- Closes the rear of a servo motor, carries the rear bearing and is the base for the encoder and the fan's supports.
- Datum: the housing's rear face, z = 0, forward positive.
- Housing: bore 113 mm, M6 threads at (±31, ±54), 4 mm dowel at (18, -58). Drips must stay out.
- Bearing sleeve: steel, 58.09 mm outside, z = -7 to 11. It brings 290 N radially. A spring inside it, 44 to 51 mm across, presses this part rearward with 135 N.
- A 16 mm shaft end passes out to the rear.
- Soldered terminals stand in front of z = 10, outside a radius of 38 mm.
- Encoder ring: bore 60 mm, on the rear face at z = -12, three M3 on a 68 mm circle at 30°, 150° and 270°.
- Encoder cover: seals on that face within 106 mm, four M4 on a 95 mm circle at 45°.
- Fan supports: M5 at (±56, ±28), also at z = -12.
- Yearly need: 3,000. It runs at up to 100 °C.

Bosses in three different patterns, a hub and a spigot on one plate suit a die casting in A380. Only seats, sealing faces and holes are machined.

The sleeve seat and the housing spigot fix the rotor's position, so both are turned in one chucking. The spigot is 112.92 mm across and 7 mm long. Its groove, 2.7 wide and 1.5 deep, squeezes a 2 mm O-ring by about a quarter.

The web is 5 mm thick. Six ribs, 4 mm wide, tie it to the hub, whose 67 mm end leaves 4.5 mm round the sleeve and passes inside the terminals. The shaft hole is 17 mm, 0.5 mm clear all round.

At the rear, a pilot of 59.97 mm, 2 mm high, centres the encoder ring on the axis. The rim is only 7 mm thick under the M6 heads, but the M5 bosses keep the full 12 mm for thread. The M3 and M4 holes are blind, in bosses on the inside.

The model, in CadQuery:

```python
"""Rear bracket. z = 0 is the face that meets the housing."""

from math import atan2, cos, degrees, hypot, radians, sin, tan
import cadquery as cq

FRAME = 130
FACE_W = 79
CORNER_D = 123
REAR_BORE = 113
FRAME_BOLTS = [(sx * 31, sy * 54) for sx in (1, -1) for sy in (1, -1)]
DOWEL_AT = (18, -58)
DOWEL_HOLE = 4.1
LEAD_IN = 0.5
STOCK = 0.5
DRAFT_OUT, DRAFT_IN = 1.5, 3
SPIGOT_L = 7
SEAL_GROOVE_AT = 2
SEAL_GROOVE_W = 2.7
SEAL_GROOVE_DEPTH = 1.5
SLIP, SPIGOT_PLAY = 0.03, 0.08
RIB, ROOT_R, CORE_PIN, CORE_PIN_L = 3.5, 1.2, (1.9, 1.4), 9
BRACKET_T, BRACKET_RIM, BRACKET_WALL, DISH_D = 12, 7, 5, 106
LINER_D, LINER_L, REAR_HUB_D = 58, 18, 67
SHAFT_HOLE, ENCODER_PILOT_D, ENCODER_PILOT_L = 17, 60, 2
STAY_BOLTS = [(sx * 56, sy * 28) for sx in (1, -1) for sy in (1, -1)]
STAY_BOSS_D = 12
BOARD_PCD = 68
BOARD_ANGLES = (30, 150, 270)
COVER_PCD = 95
CLEAR = {3: 3.4, 4: 4.5, 5: 5.5, 6: 6.6}


def polar(radius, angle):
    return radius * cos(radians(angle)), radius * sin(radians(angle))


def circle_of(diameter, angles=(45, 135, 225, 315)):
    return [polar(diameter / 2, a) for a in angles]


def lean(depth, angle):
    return depth * tan(radians(angle))


def half_section(points):
    """The section of a round piece, from (radius, z) corners; a third number rounds that corner."""
    corners = [p[:2] for p in points]
    section = cq.Sketch().polygon([*corners, corners[0]])
    for x, z, r in (p for p in points if len(p) > 2):
        section = section.reset().vertices(cq.selectors.NearestToPointSelector((x, z, 0))).fillet(r)
    return section.reset()


def turned(points):
    """The round piece about the z axis with that half section."""
    return cq.Workplane("XZ").placeSketch(half_section(points)).revolve(360, (0, 0), (0, 1))


def spigot_section(diameter, start, way):
    """Corners of a spigot with its O-ring groove and lead-in, from its shoulder to its end."""
    r = (diameter - SPIGOT_PLAY) / 2
    root = diameter / 2 - SEAL_GROOVE_DEPTH
    a, b = SEAL_GROOVE_AT, SEAL_GROOVE_AT + SEAL_GROOVE_W
    corners = [(r, 0), (r, a), (root, a), (root, b), (r, b), (r, SPIGOT_L - LEAD_IN), (r - LEAD_IN, SPIGOT_L)]
    return [(x, start + way * z) for x, z in corners]


def drilled(diameter, depth, thread=None, thread_depth=0):
    """A blind hole below z = 0, with the drill's point and, if tapped, the thread at its full size."""
    mouth = [(thread / 2, 0), (thread / 2, -thread_depth), (diameter / 2, -thread_depth)] if thread else [(diameter / 2, 0)]
    return turned([(0, 0), *mouth, (diameter / 2, -depth), (0, -depth - lean(diameter / 2, 20))])


def placed(tool, points, z):
    """Copies of a tool at the given points, at height z."""
    shape = tool.val()
    return cq.Workplane("XY", origin=(0, 0, z)).pushPoints(points).eachpoint(lambda loc: shape.moved(loc), True)


BRACKET_FLOOR = BRACKET_WALL - BRACKET_T
HUB_END = BRACKET_FLOOR + LINER_L
BRACKET_BORE = [(LINER_D / 2 + LEAD_IN, HUB_END), (LINER_D / 2, HUB_END - LEAD_IN), (LINER_D / 2, BRACKET_FLOOR), (SHAFT_HOLE / 2, BRACKET_FLOOR)]
BRACKET_BACK = [((ENCODER_PILOT_D - SLIP) / 2 - LEAD_IN, -BRACKET_T - ENCODER_PILOT_L), ((ENCODER_PILOT_D - SLIP) / 2, -BRACKET_T - ENCODER_PILOT_L + LEAD_IN), ((ENCODER_PILOT_D - SLIP) / 2, -BRACKET_T)]
COVER_THREAD, COVER_DRILL, BASE_THREAD, BASE_DRILL = 8, 10, 8, 10


def rim_outline(inset):
    """The outline of the rim, drawn in by its draft."""
    return (
        cq.Sketch()
        .rect(FACE_W - 2 * inset, FRAME - 2 * inset)
        .vertices()
        .fillet(5 - inset)
        .reset()
        .circle(CORNER_D / 2 - inset)
        .push(STAY_BOLTS)
        .circle(STAY_BOSS_D / 2 + 0.5 - inset)
        .reset()
        .clean()
    )


def bracket_casting():
    """The bracket as it leaves the die, which parts at the face that meets the housing."""
    s, back = STOCK, -BRACKET_T - STOCK
    seat, spigot, pilot = LINER_D / 2 - s, REAR_BORE / 2 + s, ENCODER_PILOT_D / 2 + s
    dish = [(SHAFT_HOLE / 2 - s - 0.4, -BRACKET_T), (pilot - 4.7, -BRACKET_T, ROOT_R), (pilot - 4.5, back - ENCODER_PILOT_L), (pilot, back - ENCODER_PILOT_L), (pilot + 0.2, back, 0.6),
            (DISH_D / 2, back), (DISH_D / 2 + 1, -BRACKET_RIM, ROOT_R), (spigot + 0.3, -BRACKET_RIM), (spigot + 0.3, s), (spigot, SPIGOT_L + s), (spigot - 4.4, SPIGOT_L + s),
            (DISH_D / 2 - 4.5, BRACKET_FLOOR, ROOT_R), (REAR_HUB_D / 2 + lean(LINER_L, DRAFT_IN), BRACKET_FLOOR, ROOT_R), (REAR_HUB_D / 2, HUB_END + s), (seat, HUB_END + s),
            (seat - 0.7, BRACKET_FLOOR + s, ROOT_R), (SHAFT_HOLE / 2 - s, BRACKET_FLOOR + s)]
    rim_h = BRACKET_RIM + s
    under_rim = cq.Workplane("XY", origin=(0, 0, -BRACKET_RIM))
    floor = cq.Workplane("XY", origin=(0, 0, BRACKET_FLOOR))

    casting = (
        cq.Workplane("XY", origin=(0, 0, -BRACKET_RIM))
        .placeSketch(rim_outline(lean(rim_h, DRAFT_OUT)), rim_outline(0).moved(cq.Location(cq.Vector(0, 0, rim_h))))
        .loft()
        .cut(cq.Workplane("XY").circle(REAR_BORE / 2 - 1).extrude(2 * BRACKET_T, both=True))
        .union(turned(dish))
        .union(under_rim.pushPoints(STAY_BOLTS).circle(STAY_BOSS_D / 2).extrude(back + BRACKET_RIM, taper=DRAFT_IN))
    )
    for x, y in STAY_BOLTS:
        web = (
            cq.Workplane("XY", origin=(0.88 * x, 0.88 * y, -BRACKET_RIM))
            .slot2D(0.08 * hypot(x, y) + RIB + 1, RIB + 1, degrees(atan2(y, x)))
            .extrude(-BRACKET_WALL + 1, taper=DRAFT_IN)
        )
        casting = casting.union(web)
    core_pin = cq.Workplane(obj=cq.Solid.makeCone(*CORE_PIN, CORE_PIN_L))
    return (
        casting.cut(placed(core_pin, STAY_BOLTS, back))
        .union(floor.pushPoints(circle_of(COVER_PCD)).circle(5).extrude(8, taper=DRAFT_IN))
        .union(
            cq.Workplane("XY", origin=(0, 0, BRACKET_FLOOR))
            .pushPoints(circle_of(BOARD_PCD, BOARD_ANGLES))
            .circle(4.5)
            .extrude(8, taper=DRAFT_IN)
        )
        .union(
            cq.Workplane("XY", origin=(0, 0, BRACKET_FLOOR))
            .polarArray((REAR_HUB_D + DISH_D) / 4, 0, 360, 6)
            .rect(21, RIB + 0.5)
            .extrude(6, taper=DRAFT_IN)
        )
    )


casting, far = bracket_casting(), FRAME
cover_hole, base_hole = drilled(3.3, COVER_DRILL, 4, COVER_THREAD), drilled(2.5, BASE_DRILL, 3, BASE_THREAD)
spigot, pilot_end = spigot_section(REAR_BORE, 0, 1), -BRACKET_T - ENCODER_PILOT_L
front = [(0, pilot_end), (SHAFT_HOLE / 2, pilot_end), *BRACKET_BORE[::-1], (45, HUB_END), (45, SPIGOT_L), *spigot[::-1], (far, 0), (far, 20), (0, 20)]
rear = [(0, pilot_end), *BRACKET_BACK, (far, -BRACKET_T), (far, -20), (0, -20)]
through_holes = (
    cq.Workplane("XY")
    .pushPoints(FRAME_BOLTS)
    .circle(CLEAR[6] / 2)
    .pushPoints(STAY_BOLTS)
    .circle(5 / 2)
    .pushPoints([DOWEL_AT])
    .circle(DOWEL_HOLE / 2)
    .extrude(far, both=True)
)
bracket = (
    casting.cut(turned(front))
    .cut(turned(rear))
    .cut(through_holes)
    .cut(placed(cover_hole.rotate((0, 0, 0), (1, 0, 0), 180), circle_of(COVER_PCD), -BRACKET_T))
    .cut(placed(base_hole.rotate((0, 0, 0), (1, 0, 0), 180), circle_of(BOARD_PCD, BOARD_ANGLES), -BRACKET_T))
)

result = bracket
```
